At each end of a camera slider's track, a 3 mm braided rope has to be tied by hand and untied again. The part for this sits in a recess in the aluminium end cap: 68 mm wide at its foot, 88 mm at the open top 28 mm higher, with 7 mm corners at the foot. The recess is 18 mm deep at the foot and 5 mm at the top, as the cap's face leans back 25 degrees; the part may stand up to 2 mm proud. Two 3.4 mm holes come through the recess's floor, 3 mm thick there, from behind, 16 mm apart and 18 mm above the foot. The rope arrives over the cap's top edge, 20 mm to one side of the middle. It stands at 45 N with the carriage at mid track, and a hard start near that end adds up to 80 N. 300 a year, outdoors.

The rope needs a smooth bend to hang on and room for a hitch. I cut a U-shaped channel, 4.4 mm wide and deep, into the back, so the recess's floor closes it. The rope goes down at 20 mm on one side, round an island with 7.8 mm corners, up the other side, and is hitched to itself over the front.

The body follows the recess with about 0.3 mm at the foot, and its face leans with the cap's, 1 mm proud. A shallow scoop in the front, back to the cap's own surface, takes the hitch. Two blind 2.3 mm holes, 8 mm deep, take 2.9 mm tapping screws from behind. The rope pulls with up to 125 N, 20 mm off the middle, so it also turns the part: the nearer screw sees 125 / 2 + 125 × 20 / 16 = 219 N of shear. A 9.5 mm screw has 6.5 mm in the plastic and presses on it with 219 / (2.9 × 6.5) = 12 MPa on average, against some 45 MPa at which PA12 yields, so it holds.

Sintered PA12 gives this shape without a tool and has no hard edge for the rope. The cap has one: the rope turns down over the top edge of the recess's floor, which is square aluminium and would chafe it. So I ask the cap's designer to round that edge by 2 mm. The cleat suits the rounding: on the bend the rope stands at most 3 mm off the floor, and the channel is 4.4 mm deep. The weak spot is the channel's front wall, which thins to 0.8 mm at the top edge.

The model, in FreeCAD:

```python
"""Rope cleat. The rope goes down one side of the bridge, up the other, and is hitched to itself.

y points up, with the recess's foot at y = 4; z points out of the cap, with the recess's floor at z = 12.
"""

import math

import FreeCAD as App
import Part
from FreeCAD import Vector

RIGHT = Vector(1, 0, 0)
SIDES = (-1, 1)


CAP_T = 30
CAP_SEAT = 12
CAP_TOP = 32
CAP_CREASE, CAP_SLOPE = 4, 25  # the cap's face, its brow, leans back from this height
CLEAT_SPAN = 20
CLEAT_LOOP_Y = 13
CLEAT_WAY = 4.4
CLEAT_SCOOP = [(20, 17, 5), (27, CAP_TOP + 2)]  # half its outline
CLEAT_SCREWS = [(a * 8, 22) for a in SIDES]


def figure(points, z):
    """Face with the given corners; a corner's third number is its radius."""
    corners = [Vector(p[0], p[1], z) for p in points]
    arcs = []
    ends = []
    for i, (point, corner) in enumerate(zip(points, corners)):
        if len(point) < 3:
            arcs.append(None)
            ends.append((corner, corner))
            continue
        radius = point[2]
        back = (corners[i - 1] - corner).normalize()
        ahead = (corners[(i + 1) % len(corners)] - corner).normalize()
        half = back.getAngle(ahead) / 2
        reach = radius / math.tan(half)
        start, end = corner + back * reach, corner + ahead * reach
        middle = corner + (back + ahead).normalize() * (radius / math.sin(half) - radius)
        arcs.append(Part.Arc(start, middle, end).toShape())
        ends.append((start, end))
    edges = []
    for i, arc in enumerate(arcs):
        if arc:
            edges.append(arc)
        edges.append(Part.LineSegment(ends[i][1], ends[(i + 1) % len(ends)][0]).toShape())
    return Part.Face(Part.Wire(edges))


def mirrored(points):
    return [(-p[0], *p[1:]) for p in reversed(points)]


def pad(half_outline, start, end):
    return figure(half_outline + mirrored(half_outline), start).extrude(Vector(0, 0, end - start))


def cap_brow(proud=0):
    """The space in front of the brow."""
    space = Part.makeBox(120, 80, 40, Vector(-60, -40, 0))
    space.Placement = App.Placement(Vector(0, CAP_CREASE, CAP_T + proud), App.Rotation(RIGHT, -CAP_SLOPE))
    return space


side = [(33.7, CAP_CREASE + 0.3, 7), (43.3, CAP_TOP - 0.5, 2)]
scoop = pad(CLEAT_SCOOP, CAP_SEAT, CAP_T + 2).common(cap_brow())

cleat = pad(side, CAP_SEAT, CAP_T + 2).cut(cap_brow(1))
front = max(cleat.Faces, key=lambda f: f.CenterOfMass.z)
cleat = cleat.makeFillet(1.5, front.Edges)
cleat = cleat.cut(scoop)

loops = []
for way in (CLEAT_WAY, -CLEAT_WAY):
    loop = [(CLEAT_SPAN + way / 2, CLEAT_LOOP_Y - way / 2, 10 + way / 2), (CLEAT_SPAN + way / 2, CAP_TOP - 0.5)]
    loops.append(pad(loop, CAP_SEAT, CAP_SEAT + CLEAT_WAY))
cleat = cleat.cut(loops[0].cut(loops[1]))

for x, y in CLEAT_SCREWS:
    cleat = cleat.cut(Part.makeCylinder(2.3 / 2, 8, Vector(x, y, CAP_SEAT)))

result = cleat
Part.show(result)
```
